Design the white outer tub of a robot's base, z 30 to 206. Datum: floor under the drive axle's middle, y rearward.

- Above: a lid, 490 x 510, corners 75.
- Inside: a floor plate, underside z 33, M4 threads at (±226, 95), (±226, -109), (±35, ±236). Under it lie M6 screw heads, 10.5 wide and 3.3 high, at (±75, -125), (±100, 112), and M6 screw tips, at most 2 mm proud, at (±76, -73.5), (±76, -103.5), (±156, -73.5), (±156, -103.5), (±224, 130.5), (±212, 115), (±90, 235), (±78, 219.5).
- Wheels 165 x 45 hang at (±195, -6.5) when the robot is lifted; the tub drops off past them. Their brakes, 94 across, reach in to x ±148.
- Casters sweep 61 mm round (±151, 175) and (±145, -185). The front ones stand on arms, which swing their wheels up to 4 mm back as they sink.
- Back: a battery 130 wide passes at z 41 to 136; door screws M4 at x ±81, z 57 and 167, the door seated at y 257.5; 22 mm knobs on 16 mm barrels at x ±155, z 172.
- Front: 16 mm camera at z 141; sensor pod 147 wide, whose camera bracket, 92 wide, passes through the wall above z 189.
- Corners: wraparound lights at z 140.
- Drive (y -18) and computer (y -172) cool downward; speakers (±120, 75) and fan (0, -95) face down.

It gets kicked and mopped. 2,000 a year.

A seamless tub with this many openings suits injection moulding, and ABS takes kicks. Walls and floor are 3 mm. The sides taper 1 degree toward the bottom, so the tub leaves its mould and still meets the lid at 490 x 510.

The floor lies flat under the plate and is held by eight screws. Its wheel openings are 178 mm long and reach from y -96 to 82, centred on the hanging wheels rather than on the axle, so the tub clears them as it drops. Caster openings are 128 and 130 mm across.

Two 110 x 70 windows bare the plate under drive and computer, and slots serve fan and speakers. Each corner has a 15 mm high rebate, 1.5 mm deep, with a 2 mm ledge for its lens. The rear opening is 140 x 147 mm, with four bosses beside it for threaded inserts. Side openings need slides in the mould.

The front camera's hole is 16.2 mm, like the knobs' holes. At 16.0 mm its 16 mm barrel would have no play.

The model, in CadQuery:

```python
"""Skirt."""

import math
import cadquery as cq

SIDES = (1, -1)
CORNERS = ((1, -1), (-1, -1), (-1, 1), (1, 1))


def sin(a):
    return math.sin(math.radians(a))


def cos(a):
    return math.cos(math.radians(a))


def tan(a):
    return math.tan(math.radians(a))


def four(x, y):
    return [(i * x, j * y) for i, j in CORNERS]


def two(x, y):
    return [(i * x, y) for i in SIDES]


WALL = 3
DRAFT = 1
BLEND, INNER_BLEND = 2.5, 1.2  # the tub's bottom edge, outside and inside
CLEAR = {2.9: 3.4, 3: 3.4, 3.5: 4, 4: 4.5, 5: 5.5, 6: 6.6}  # clearance holes
BASE = (490, 510, 75)  # width, length, corner radius
FRONT = -BASE[1] / 2
SKIRT_Z = 30
CAP_Z = 206
SKIRT_WINDOW, GRILLE = (110, 70, 15), (44, 3.5)  # in its floor
SKIRT_SCREWS = two(226, 95) + two(226, -109) + four(35, 236)
LIGHT_Z, LIGHT_H, LIGHT_FRONT, LIGHT_SIDE = 140, 15, 116, 110  # corner lights: their middle, their height, and the x and y at which they end
LIGHT_SEAT = 1.5
LIGHT_LEDGE = 2
PORT_Z, PORT_HOLE = 141, 16.2  # the front camera's barrel is 16
POD_NOTCH, POD_NOTCH_Z = 52, 184  # in the skirt
DOOR_Z = 112
DOOR_OPENING = (140, 147)
DOOR_SCREWS, DOOR_SEAT, DOOR_BOSS_D, INSERT = four(81, 55), 2.5, 10, (5, 6)  # M4 heat-set inserts in the skirt
KNOBS = two(155, 172)
BUTTON_HOLE = 16.2
PILLARS = two(75, -125) + two(100, 112)
FLOOR_Z = SKIRT_Z + WALL
TRACK = 390
WHEEL_NOTCHES = [(166, -96, 82), (145, -62, 48), (90, -26, 18)]  # from this x outward, between these y; the tub takes the first two, for tyre and brake
FRONT_CASTER, REAR_CASTER, CASTER_OPENING, CASTER_SWING = (145, -185), (151, 175), 130, 2  # the front openings lie back by half the arms' swing
BRACKET_SCREWS = four(85, 10)
BRACKET_TURN = 38
CASTER_PLACES = [cq.Location((x, y, 0), (0, 0, 1), -BRACKET_TURN * i) for i, (x, y) in zip(SIDES, two(*REAR_CASTER))]
FRONT_OPENINGS = two(FRONT_CASTER[0], FRONT_CASTER[1] + CASTER_SWING)
ARM_X = 116
ARM_L = 97
ARM_SLOPE = 28
AXLE_RISE = 6
STAND_SCREWS = four(40, 15)
PIVOT_Y = -ARM_L * cos(ARM_SLOPE) - AXLE_RISE * sin(ARM_SLOPE)
STANDS = [cq.Location((i * ARM_X, PIVOT_Y, 0)) for i in SIDES]
DRIVE_Y = -18
COMPUTER_Y = -172
SPEAKERS = two(120, 75)
FAN_Y = -95


def placed(places, points):
    """Where the points of a pattern come to lie in plan."""
    return [(place * cq.Location((x, y, 0))).toTuple()[0][:2] for place in places for x, y in points]


def pin(at, way, d, length, draft=0):
    """A round pin from a point, along y one way or the other, widening by its draft."""
    base = cq.Workplane(cq.Plane(at, (1, 0, 0), (0, way, 0))).circle(d / 2)
    return base.extrude(length, taper=-draft) if draft else base.extrude(length)


def skirt_body(t=0, bottom=SKIRT_Z, top=CAP_Z):
    outlines = []
    for z in (bottom, top):
        inset = t + (CAP_Z - z) * tan(DRAFT)
        outline = cq.Sketch().rect(BASE[0] - 2 * inset, BASE[1] - 2 * inset).vertices().fillet(BASE[2] - inset)
        outlines.append(outline.moved(cq.Location((0, 0, z))))
    return cq.Workplane("XY").placeSketch(*outlines).loft(ruled=True)


def light_way(corner, less=0):
    """All that lies at a corner light's height between its two round ends."""
    i, j = corner
    length, height = 300 - 2 * less, LIGHT_H - 2 * less
    along_y = cq.Plane((i * (LIGHT_FRONT + 150), j * 20, LIGHT_Z), (1, 0, 0), (0, j, 0))
    along_x = cq.Plane((i * 20, j * (LIGHT_SIDE + 150), LIGHT_Z), (0, 1, 0), (i, 0, 0))
    return (
        cq.Workplane(along_y).slot2D(length, height).extrude(380)
        .intersect(cq.Workplane(along_x).slot2D(length, height).extrude(380))
    )


DOOR_SEATS = [(x, -FRONT + DOOR_SEAT, DOOR_Z + z) for x, z in DOOR_SCREWS]

skirt = skirt_body().faces("<Z").edges().fillet(BLEND)
for at in DOOR_SEATS:
    skirt = skirt.union(pin(at, -1, DOOR_BOSS_D, 7, DRAFT))
skirt = skirt.cut(skirt_body(WALL, FLOOR_Z, CAP_Z + 1).faces("<Z").edges().fillet(INNER_BLEND))

# its floor lies under the floor plate
floor = cq.Workplane("XY", origin=(0, 0, SKIRT_Z))
tips = placed(CASTER_PLACES, BRACKET_SCREWS) + placed(STANDS, STAND_SCREWS)
for points, d in (
    (two(*REAR_CASTER), CASTER_OPENING),
    (FRONT_OPENINGS, CASTER_OPENING - 2),
    (PILLARS, 14),
    (tips, 9),
    (SKIRT_SCREWS, CLEAR[4] + 1),
):
    skirt = skirt.cut(floor.pushPoints(points).circle(d / 2).extrude(WALL))

outside = TRACK - WHEEL_NOTCHES[0][0]
for x, front, back in WHEEL_NOTCHES[:2]:
    skirt = skirt.cut(
        floor.pushPoints(two((x + outside) / 2, (front + back) / 2))
        .rect(outside - x, back - front)
        .extrude(WALL)
        .edges("|Z")
        .fillet(6)
    )

# the floor plate cools drive and computer through these
skirt = skirt.cut(
    floor.pushPoints([(0, DRIVE_Y), (0, COMPUTER_Y)])
    .rect(*SKIRT_WINDOW[:2])
    .extrude(WALL)
    .edges("|Z")
    .fillet(SKIRT_WINDOW[2])
)
for x, y in SPEAKERS + [(0, FAN_Y)]:
    skirt = skirt.cut(floor.center(x, y).rarray(1, 2 * GRILLE[1], 1, 7).slot2D(*GRILLE).extrude(WALL))

# Rebate and opening for each corner light
seat_body, inner_body = skirt_body(LIGHT_SEAT), skirt_body(WALL + 1)
for corner in CORNERS:
    skirt = skirt.cut(light_way(corner).cut(seat_body))
    skirt = skirt.cut(light_way(corner, LIGHT_LEDGE).cut(inner_body))

# The opening behind the battery door, and the holes for its inserts
skirt = skirt.cut(
    cq.Workplane(cq.Plane((0, -FRONT - 2 * WALL - 1, DOOR_Z), (-1, 0, 0), (0, 1, 0)))
    .rect(*DOOR_OPENING)
    .extrude(2 * WALL + 31)
    .edges("|Y")
    .fillet(4)
)
for x, y, z in DOOR_SEATS:
    skirt = skirt.cut(pin((x, y + 1, z), -1, INSERT[0], 10))

for x, z in KNOBS:
    skirt = skirt.cut(pin((x, -FRONT - (CAP_Z - z) * tan(DRAFT) - WALL - 1, z), 1, BUTTON_HOLE, 64))

skirt = skirt.cut(pin((0, FRONT + (CAP_Z - PORT_Z) * tan(DRAFT) + WALL + 1, PORT_Z), -1, PORT_HOLE, 64))

pod_notch = (
    cq.Workplane("XZ", origin=(0, FRONT + WALL + 3, 0))
    .polyline([
        (POD_NOTCH, POD_NOTCH_Z),
        (POD_NOTCH + 2, CAP_Z + 2),
        (-POD_NOTCH - 2, CAP_Z + 2),
        (-POD_NOTCH, POD_NOTCH_Z),
    ])
    .close()
    .extrude(WALL + 6)
)
skirt = skirt.cut(pod_notch)

result = skirt
```
